Used tips are pushed off our hand pipette by an arm running down behind its shaft. Please design that arm, for 50,000 pipettes a year, one in each.

Measure from the shaft's lower end and axis. The shaft is Ø5.9 there, Ø6.7 at 37.5 mm, Ø7.6 at 39, Ø8.5 at 87 and about Ø15 above 89. A nut from 103 to 118.5 reaches Ø22.5.

The tip's rim is Ø7.6 with a Ø6.6 mouth, its top at 7 mm. It holds with up to 7 N.

A Ø3 rod, 17.8 mm behind the axis, starts at 112.5 with a 1.2 mm chamfer. Its Ø4.5 shoulder at 139 drives the arm down 10 mm. The passage wall there is 2.7 mm behind the rod's axis. A flat spring leaf, 4.4 mm wide, needs a seat 1.6 mm in front of that axis, from 116.3 to 133.3.

Shaft and arm must enter a 12 mm opening for the lowest 70 mm, even with the arm down. The arm comes off for the autoclave, 121 °C.

The 12 mm opening decides the form: a thin channel that hugs the back of the shaft, 0.2 mm away at the closest. With the arm down, the two measure 9.9 mm across at 70 mm height.

I press it from 0.6 mm 304 stainless, which stands the autoclave. The channel is open to the front all the way, so it leaves the press tool. Two ears at its foot are then curled into a collar, with a 0.2 mm seam.

The collar's 6.8 mm bore clears the shaft and still covers 0.4 mm of the tip's rim. It rests 1.8 mm above the rim, so a fitted tip does not touch it. After 10 mm it stands 1.2 mm below the shaft's end, and the tip is free.

Above 76 mm the channel cranks back to the rod and becomes a deep U of 1.6 mm inside radius. There 7 N × 17.8 mm = 125 N·mm, on a section modulus of about 3.2 mm³, gives 39 MPa. The U's flat front edges seat the spring leaf.

The model, in FreeCAD:

```python
"""Ejector arm."""

import FreeCAD as App
import Part
from FreeCAD import Vector

WEB_Z = 139.5
EJECTOR_Y = -17.8
CLIP_T = 0.5
CLIP_ZS = (WEB_Z - CLIP_T, 204)
STRIPPER_Z, STRIPPER_TOP, STRIPPER_BORE = 8.8, 15.5, 6.8
STRIPPER_SEAM = 0.2  # where its two curled ears meet
ARM_T, ARM_Z, ARM_TOP = 0.6, 19.5, CLIP_ZS[0] - 0.1
ARM_ROWS = [  # height, centre, inside radius
    (ARM_Z, 0, STRIPPER_BORE / 2), (37, 0, 4), (76, 0, 4.35), (78.5, -0.4, 4.3), (81, -1.5, 4.1),
    (98, -10.7, 2.8), (108, -15.7, 2.05), (111.5, -17.3, 1.7), (114, EJECTOR_Y, 1.6), (ARM_TOP, EJECTOR_Y, 1.6)]
LATCH_Y = EJECTOR_Y + 1.6
ARM_EDGE = [(1, STRIPPER_TOP), (-1.9, ARM_Z), (-2.7, 39), (-3, 76), (-3.3, 79), (-10.7, 98), (-15, 109.5),
            (LATCH_Y, 114), (LATCH_Y, ARM_TOP)]


def trough(rows, wall):
    """The arm's channel, filled and open toward +y: its inside, or with a wall its outside."""
    sections = []
    for z, y, r in rows:
        left, right = Vector(-r - wall, y, z), Vector(r + wall, y, z)
        arc = Part.Arc(left, Vector(0, y - r - wall, z), right).toShape()
        sides = Part.makePolygon([right, Vector(r + wall, 8, z), Vector(-r - wall, 8, z), left])
        sections.append(Part.Wire([arc] + sides.Edges))
    return Part.makeLoft(sections, True, True)


# the collar that strips the tip
base = Vector(0, 0, STRIPPER_Z)
arm = Part.makeCylinder(STRIPPER_BORE / 2 + ARM_T, ARM_Z - STRIPPER_Z, base)
arm = arm.cut(Part.makeCylinder(STRIPPER_BORE / 2, ARM_Z - STRIPPER_Z, base))
rim = [e for e in arm.Edges
       if e.BoundBox.ZMax < STRIPPER_Z + 0.01 and e.BoundBox.XMax > (STRIPPER_BORE + ARM_T) / 2]
arm = arm.makeChamfer(ARM_T / 3, rim)
arm = arm.cut(Part.makeBox(STRIPPER_SEAM, STRIPPER_BORE, ARM_Z, Vector(-STRIPPER_SEAM / 2, 0, 0)))

arm = arm.fuse(trough(ARM_ROWS, ARM_T).cut(trough(ARM_ROWS, 0)))

outline = [(-25, 0), (STRIPPER_BORE, 0), (STRIPPER_BORE, STRIPPER_TOP), *ARM_EDGE, (-25, ARM_TOP), (-25, 0)]
profile = Part.Face(Part.makePolygon([Vector(-6, y, z) for y, z in outline]))
arm = arm.common(profile.extrude(Vector(12, 0, 0))).removeSplitter()

result = arm
Part.show(result)
```
